Needed: 800,000 propeller guards a year, one for each outer corner of a 109 g toy quadcopter that touches flat walls at 0.5 m/s. With the datum on the floor under the rotor shaft and x outward along the pod, the propeller is 130 mm across with its blade tips near z = 42, and the pod's deck at z = 22.5 has two 2.15 mm holes at radius 10 and ±62 degrees and a clearance hole at x = 13.6 over a boss that is cored for a 1.4 mm screw from z = 17 down. A motor cap of 7.2 mm radius stands round the shaft, the next rotors are 140 mm away at 130 degrees and -140 degrees (mirrored at two of the corners), and the guard must stay within 100 mm of the shaft and below z = 60.

A guard has to give without breaking, so it is PP, moulded in one piece. Its rail, 3.3 mm thick, runs at 80 mm radius over 107 degrees, so a flat wall meets it 16.5 mm before the blades. It stops short of the neighbouring rotors and saves the mass of a ring.

Three spokes of 3.1 mm run out flat below the propeller, then rise in two wide bends to the rail at z = 50. They pass about 10 mm from the blade tips. With spokes of 2.8 mm and a rail of 3 mm, I estimate 4 mm of give per newton, so a bump at 0.5 m/s would move the rail 10.4 mm. That is slightly too much: a spoke moves toward the blades about as far as the rail does and would have only 9.9 mm, so the blades would strike it by about 0.5 mm. Spokes and rail are therefore both 0.3 mm thicker, which makes each nearly 1.5 times as stiff. The guard then gives about 2.7 mm per newton, and the bump takes 8.7 mm of the 9.7 mm left, for some 0.5 g more per guard, which that figure includes. The spokes stay thinner than the rail, so that their ends don't stand out of it, and thinner than the 3.2 mm crescent, so that they don't bear on the deck.

A crescent round the cap carries two pegs for the deck's holes, which stop the guard from turning, and an eye for one screw. Knuckles, 3.5 mm wide and so a little wider than the spokes, fill the corners between spokes and rail so that the mould opens without side cores.

CAD program (CadQuery, mm):

```python
"""Guard."""

import math
import cadquery as cq

WALL = 1
DRAFT, LEAST_DRAFT = 1, 0.6
CLEAR_D = 1.6
DECK_Z = 22.5
TIP_X = 13.6
TIP_D = 5
ROD_D, RAIL_D, BEAD_D = 3.1, 3.3, 4  # stiff enough to keep the spokes off the blades in a bump; a spoke's end stays inside the rail
SPOKE_ANGLE, RAIL_ANGLE = 48, 53.5
SPOKE_FLAT, SPOKE_BENDS, SPOKE_END = 41.5, ((60, 25), (22, 55)), 4  # straight to this radius, two bends (radius, angle), a straight end
KNUCKLE_W, KNUCKLE_DEPTH, KNUCKLE_H, KNUCKLE_TOP = 3.5, 1.85, 7.9, 0.9
ROOT_R, ROOT_W, ROOT_H, ROOT_ANGLE, EYE_D = 10, 3.4, 3.2, 62, 4.4
PEG_D, PEG_L = 2, 2.2
SPOKE_Z = DECK_Z + ROOT_H / 2


def sin(angle):
    return math.sin(math.radians(angle))


def cos(angle):
    return math.cos(math.radians(angle))


def tan(angle):
    return math.tan(math.radians(angle))


def polar(radius, angle):
    return radius * cos(angle), radius * sin(angle)


def turn(body, angle):
    """A body turned about the z axis."""
    return body.rotate((0, 0, 0), (0, 0, 1), angle)


def post(d, z0, z1, lean=DRAFT):
    """A round post or hole, d across at z0, that narrows toward z1."""
    height = abs(z1 - z0)
    cone = cq.Solid.makeCone(d / 2, d / 2 - height * tan(lean), height, cq.Vector(0, 0, z0), cq.Vector(0, 0, z1 - z0))
    return cq.Workplane(obj=cone)


def root_side(width):
    """One side of the root's section, widest at SPOKE_Z, from the bottom up."""
    narrow = width / 2 - ROOT_H / 2 * tan(DRAFT)
    return [(narrow, DECK_Z), (width / 2, SPOKE_Z), (narrow, DECK_Z + ROOT_H)]


def root_section(width):
    """The root's whole section, with sides that lean in above and below SPOKE_Z."""
    side = root_side(width)
    return side + [(-x, z) for x, z in reversed(side)]


def spoke_path():
    """The middle line of a spoke as (radius, z): its start, the start, middle and end of each bend, and the rail."""
    points, heading = [(ROOT_R, SPOKE_Z), (SPOKE_FLAT, SPOKE_Z)], 0
    for radius, angle in SPOKE_BENDS:
        r, z = points[-1]
        points += [(r + radius * (sin(heading + a) - sin(heading)), z + radius * (cos(heading) - cos(heading + a))) for a in (angle / 2, angle)]
        heading += angle
    return points + [(points[-1][0] + SPOKE_END * cos(heading), points[-1][1] + SPOKE_END * sin(heading))]


path = spoke_path()
RAIL_R, RAIL_Z = path[-1]

# fills the corner between spoke and rail so that the mould opens
knuckle_top = RAIL_Z + KNUCKLE_TOP
knuckle_foot = KNUCKLE_W / 2 - (knuckle_top - SPOKE_Z) * tan(LEAST_DRAFT)
knuckle_sides = (
    cq.Workplane("YZ")
    .polyline([(-knuckle_foot, SPOKE_Z), (knuckle_foot, SPOKE_Z), (KNUCKLE_W / 2, knuckle_top), (-KNUCKLE_W / 2, knuckle_top)])
    .close()
    .extrude(2 * RAIL_R)
)
knuckle = (
    cq.Workplane("XZ")
    .polyline([
        (RAIL_R - KNUCKLE_DEPTH, RAIL_Z - KNUCKLE_H),
        path[-2],
        (RAIL_R, RAIL_Z),
        (RAIL_R, knuckle_top),
        (RAIL_R - KNUCKLE_DEPTH + KNUCKLE_H * tan(DRAFT), knuckle_top),
    ])
    .close()
    .extrude(KNUCKLE_W, both=True)
    .intersect(knuckle_sides)
)

spoke_line = (
    cq.Workplane("XZ")
    .moveTo(*path[0])
    .lineTo(*path[1])
    .threePointArc(path[2], path[3])
    .threePointArc(path[4], path[5])
    .lineTo(*path[6])
)
spoke = (
    cq.Workplane(cq.Plane(origin=(ROOT_R, 0, SPOKE_Z), xDir=(0, 0, 1), normal=(1, 0, 0)))
    .circle(ROD_D / 2)
    .sweep(spoke_line)
    .union(knuckle)
)

# a crescent round the cap, with an eye at each end and one for the screw
eyes = [polar(ROOT_R, ROOT_ANGLE), polar(ROOT_R, -ROOT_ANGLE)]
crescent = (
    cq.Workplane("XZ")
    .polyline([(ROOT_R + x, z) for x, z in root_section(ROOT_W)])
    .close()
    .revolve(2 * ROOT_ANGLE, (0, 0, 0), (0, 1, 0))
)
tip = (
    cq.Workplane("YZ", origin=(ROOT_R + WALL, 0, 0))
    .polyline(root_section(TIP_D))
    .close()
    .extrude(TIP_X - ROOT_R - WALL)
)
tip_end = (
    cq.Workplane("YZ", origin=(TIP_X, 0, 0))
    .polyline([(0, DECK_Z)] + [(-y, z) for y, z in root_side(TIP_D)] + [(0, DECK_Z + ROOT_H)])
    .close()
    .revolve(180, (0, 0, 0), (0, 1, 0))
)
root = turn(crescent, -ROOT_ANGLE).union(tip.union(tip_end))
for x, y in eyes:
    for z in (DECK_Z, DECK_Z + ROOT_H):
        root = root.union(post(EYE_D, SPOKE_Z, z).translate((x, y, 0)))

rail = (
    cq.Workplane("XZ")
    .moveTo(RAIL_R, RAIL_Z)
    .circle(RAIL_D / 2)
    .revolve(2 * RAIL_ANGLE, (0, 0, 0), (0, 1, 0))
)
guard = turn(rail, -RAIL_ANGLE)
for side in (-1, 1):
    bead = turn(cq.Workplane("XY").sphere(BEAD_D / 2), side * (RAIL_ANGLE + 90))
    guard = guard.union(bead.translate((*polar(RAIL_R, side * RAIL_ANGLE), RAIL_Z)))
for angle in (-SPOKE_ANGLE, 0, SPOKE_ANGLE):
    guard = guard.union(turn(spoke, angle))
guard = guard.union(root)
for x, y in eyes:
    guard = guard.union(post(PEG_D, DECK_Z, DECK_Z - PEG_L, 2 * DRAFT).translate((x, y, 0)))
    guard = guard.cut(post(PEG_D, DECK_Z + ROOT_H, DECK_Z + WALL).translate((x, y, 0)))
guard = guard.cut(post(CLEAR_D, DECK_Z + ROOT_H, DECK_Z, LEAST_DRAFT).translate((TIP_X, 0, 0)))

result = guard
```
